A hull side on a tracked robot needs an outer layer that traps a turning hub and an axle nut. Positions are y to the rear and z above ground, in mm.
- Lies on a wall with corners (-66, 9), (83, 9), (83, 42), (66, 49.5), (-48.5, 40.5), (-66, 32), the upper nose and tail corners rounded 9 and the two lowest 2.
- Floor tenons 12 x 4 enter at z 13.4, y -42, 20 and 57.
- The hub, axis (62.5, 27), has a 12 mm flange behind this layer and a 9 mm neck through it. It can pull outward with 33 N.
- M3 screw heads, 5.6 across and 2.4 high, stand on the wall at (42, 18.25) and (42, 35.75).
- A wheel of radius 25 turns about the hub's axis, 4.5 outside the wall.
- M2.5 screws pass at (-53, 22), (3, 21.5), (3, 31), (-26, 26.4) and (78.5, 26.4). The first pulls a 5 mm square nut against this layer from behind.
- 2,000 a year.

Between wall and wheel there are 4.5 mm, and screw heads take 2.4 of them. A 3 mm plywood sheet lets the heads lie below its face and leaves 1.5 mm before the wheel. It is laser-cut to the wall's outline, so the two edges lie flush.

The hub's hole is 9.5 mm: the neck turns free, and the flange overlaps the wood by 1.25 mm all round. A pull of 33 N on that 42 mm² ring is 0.8 MPa. The motor screws' heads get 6.2 mm holes. At the axle the hole is only 2.9 mm, so the square nut bears on solid wood.

The screw at (78.5, 26.4) lies 16 mm from the hub's axis, behind the wheel. An ordinary M2.5 head is 2.1 mm high and would touch, so that hole is countersunk to 5.6 mm in a jig. The one at (-26, 26.4) is clear of the wheel and stays plain.

The part in FreeCAD (millimetres):

```python
"""Right skin, outer face up: Z = 0 lies on the wall. It is drawn with X to the rear and then mirrored,
so in the finished part X runs to the nose (the brief's -y); Y is the height above ground (the brief's z)."""

import FreeCAD as App
import Part
from FreeCAD import Vector

THICK = 4
THIN = 3
M25_HOLE = 2.9
JOINT_PLAY = 0.25  # tenons in their slots
PAN_HEAD = {2.5: (5, 2.1), 3: (5.6, 2.4)}  # across, high
SUNK_HEAD_D = 5.6
HEAD_PLAY = 0.6  # round a head that lies in the skin
TRACK_T = 2  # from the wheel's rim to the top of a rib
DRIVE_D = 50
IDLER_D = 40
DRIVE_Y = 62.5
IDLER_Y = -53
DRIVE_Z = DRIVE_D / 2 + TRACK_T
IDLER_Z = IDLER_D / 2 + TRACK_T
DRIVE_AXLE, IDLER_AXLE = (DRIVE_Y, DRIVE_Z), (IDLER_Y, IDLER_Z)
NOSE_Y = -66
TAIL_Y = 83
FLOOR_TOP = DRIVE_Z - 11.6  # just under the gearmotors
FLOOR_Z = FLOOR_TOP - THICK
TENON_L = 12
TENON_YS = (-42, 20, 57)
WALL_BOTTOM = 9
WALL_NOSE_Z, WALL_BROW = 32, (-48.5, 40.5)
WALL_CREST = (66, 49.5)
WALL_TAIL_Z = 42
WALL_ROUND, WALL_FOOT_R = 9, 2
RAIL_POST_Y, RAIL_POST_ZS = 3, (21.5, 31)
BRACKET_Y = -26
TAIL_BRACKET_Y = 78.5
BRACKET_WALL_HOLE = 11
AXLE_PLAY = 0.5  # of the wood round the hub's neck
MOUNT_AT = -20.5
MOUNT_PITCH = 17.5
HUB_NECK_D = 9  # passes the skin
MOTOR_HOLES = [(DRIVE_Y + MOUNT_AT, DRIVE_Z + way * MOUNT_PITCH / 2) for way in (-1, 1)]
BRACKET_SCREW, TAIL_SCREW = ((y, FLOOR_TOP + BRACKET_WALL_HOLE) for y in (BRACKET_Y, TAIL_BRACKET_Y))
RAIL_POSTS = [(RAIL_POST_Y, z) for z in RAIL_POST_ZS]


def upright_edges(shape, heights):
    """The edges along Z that stand at one of these heights above ground."""
    return [
        e for e in shape.Edges
        if abs(e.Vertexes[0].Z - e.Vertexes[-1].Z) > 1 and round(e.CenterOfMass.y) in heights
    ]


def side_outline(thick):
    """What wall and skin share: the outline, the mortises, and the holes for axle, rail posts and brackets."""
    corners = [(NOSE_Y, WALL_BOTTOM), (TAIL_Y, WALL_BOTTOM), (TAIL_Y, WALL_TAIL_Z), WALL_CREST, WALL_BROW, (NOSE_Y, WALL_NOSE_Z)]
    outline = Part.makePolygon([Vector(x, y, 0) for x, y in corners + corners[:1]])
    side = Part.Face(outline).extrude(Vector(0, 0, thick))
    side = side.makeFillet(WALL_ROUND, upright_edges(side, (WALL_NOSE_Z, WALL_TAIL_Z)))
    side = side.makeFillet(WALL_FOOT_R, upright_edges(side, (WALL_BOTTOM,)))
    length, width = TENON_L + JOINT_PLAY, THICK + JOINT_PLAY
    for y in TENON_YS:
        corner = Vector(y - length / 2, FLOOR_Z + THICK / 2 - width / 2, 0)
        side = side.cut(Part.makeBox(length, width, thick, corner))
    for x, y in (IDLER_AXLE, BRACKET_SCREW, TAIL_SCREW, *RAIL_POSTS):
        side = side.cut(Part.makeCylinder(M25_HOLE / 2, thick, Vector(x, y, 0)))
    return side


mirrored = True

skin = side_outline(THIN)
skin = skin.cut(Part.makeCylinder((HUB_NECK_D + AXLE_PLAY) / 2, THIN, Vector(*DRIVE_AXLE, 0)))
for x, y in MOTOR_HOLES:
    skin = skin.cut(Part.makeCylinder((PAN_HEAD[3][0] + HEAD_PLAY) / 2, THIN, Vector(x, y, 0)))
# a 90 degree countersink is as deep as its radius
sink_r = SUNK_HEAD_D / 2
skin = skin.cut(Part.makeCone(0, sink_r, sink_r, Vector(*TAIL_SCREW, THIN - sink_r)))
if mirrored:
    skin = skin.mirror(Vector(0, 0, 0), Vector(1, 0, 0))

result = skin
Part.show(result)
```
